- Holds three circuit boards upright in the nose of a delivery robot, so that they can be removed together.
- Datum: centre of the mounting pattern, seen from the front; x right, y up.
- Behind it: four rubber buffers, 15 mm in diameter, with M4 threads at x ±123, y ±61.
- Safety board, 130 × 110 mm, centred at (45, 0): M3 screws at ±60, ±50 from its centre. It gives off heat and needs air on both faces.
- Computer and modem, 85 × 56 mm each, centred at (−68, 31) and (−68, −35): M2.5 screws on 58 × 49 mm.
- All boards stand 8 mm ahead of the buffers' front faces, the plate's thickness included, on pressed-in standoffs that need 4.2 mm holes.
- Boards weigh about 0.3 kg together; kerb landings reach 10 g.
- Room: 290 × 170 mm.
- Damp air, −10 to 35 °C outside. 30 a year.

Thirty newtons, from 0.3 kg at 10 g, spread over four buffers is a light load. What counts is holding sixteen holes in one pattern. A flat plate of 1.5 mm 5052-H32 does that in a single laser cut, without folds that could shift the holes.

- The plate is 270 × 150 mm. That leaves 12 mm outside the buffer centres at the ends and 14 mm above and below.
- Behind the safety board is a 100 × 100 mm window, which lets air reach the board's rear face. It stays 10 mm clear of the standoff holes, so the sheet there can still take the pressing force.
- The window's corners have a radius of 10 mm, so no sharp corner starts a crack under vibration.
- Buffer holes are 4.5 mm, which gives the M4 screws room to find four flexible mounts.
- The twelve standoff holes are 4.2 mm, as the standoffs ask.

CAD program (FreeCAD, mm):

```python
"""Carrier."""

import FreeCAD as App
import Part
from FreeCAD import Vector

SHEET = 1.5
CLEAR = {2.5: 2.7, 3: 3.4, 4: 4.5, 5: 5.5, 6: 6.6, 8: 9}
STANDOFF_D = 4.2
CARRIER, CARRIER_Z = (270, 150), 325
BUFFERS = [(y, CARRIER_Z + z) for y in (-123, 123) for z in (-61, 61)]
SAFETY_BOARD, SAFETY_Y = (130, 110), -45
SAFETY_HOLES = [(u, v) for u in (-60, 60) for v in (-50, 50)]
COMPUTER_Y = 68
COMPUTER_Z = 356
MODEM_Z = 290
COMPUTER_HOLES = [(u, v) for u in (-29, 29) for v in (-24.5, 24.5)]  # four M2.5 on 58 x 49
SAFETY_POSTS = [(SAFETY_Y - u, CARRIER_Z + v) for u, v in SAFETY_HOLES]
COMPUTER_POSTS = [(COMPUTER_Y - u, z + v) for z in (COMPUTER_Z, MODEM_Z) for u, v in COMPUTER_HOLES]


def holes(d, spots, thickness):
    """Cylinders for round holes through a panel on z = 0."""
    return [Part.makeCylinder(d / 2, thickness + 2, Vector(x, y, -1)) for x, y in spots]


def flat(width, height, thickness, corner, *patterns):
    """A panel on z = 0; each pattern is a hole size and its places."""
    panel = Part.makeBox(width, height, thickness, Vector(-width / 2, -height / 2, 0))
    upright = [e for e in panel.Edges if e.BoundBox.ZLength > thickness / 2]
    panel = panel.makeFillet(corner, upright)
    for d, spots in patterns:
        panel = panel.cut(holes(d, spots, thickness))
    return panel


local = lambda spots: [(-y, z - CARRIER_Z) for y, z in spots]
carrier = flat(*CARRIER, SHEET, 6, (CLEAR[4], local(BUFFERS)), (STANDOFF_D, local(SAFETY_POSTS + COMPUTER_POSTS)))
window = flat(SAFETY_BOARD[0] - 30, SAFETY_BOARD[1] - 10, SHEET + 2, 10)  # air behind the safety board
carrier = carrier.cut(window.translated(Vector(-SAFETY_Y, 0, -1)))

result = carrier
Part.show(result)
```
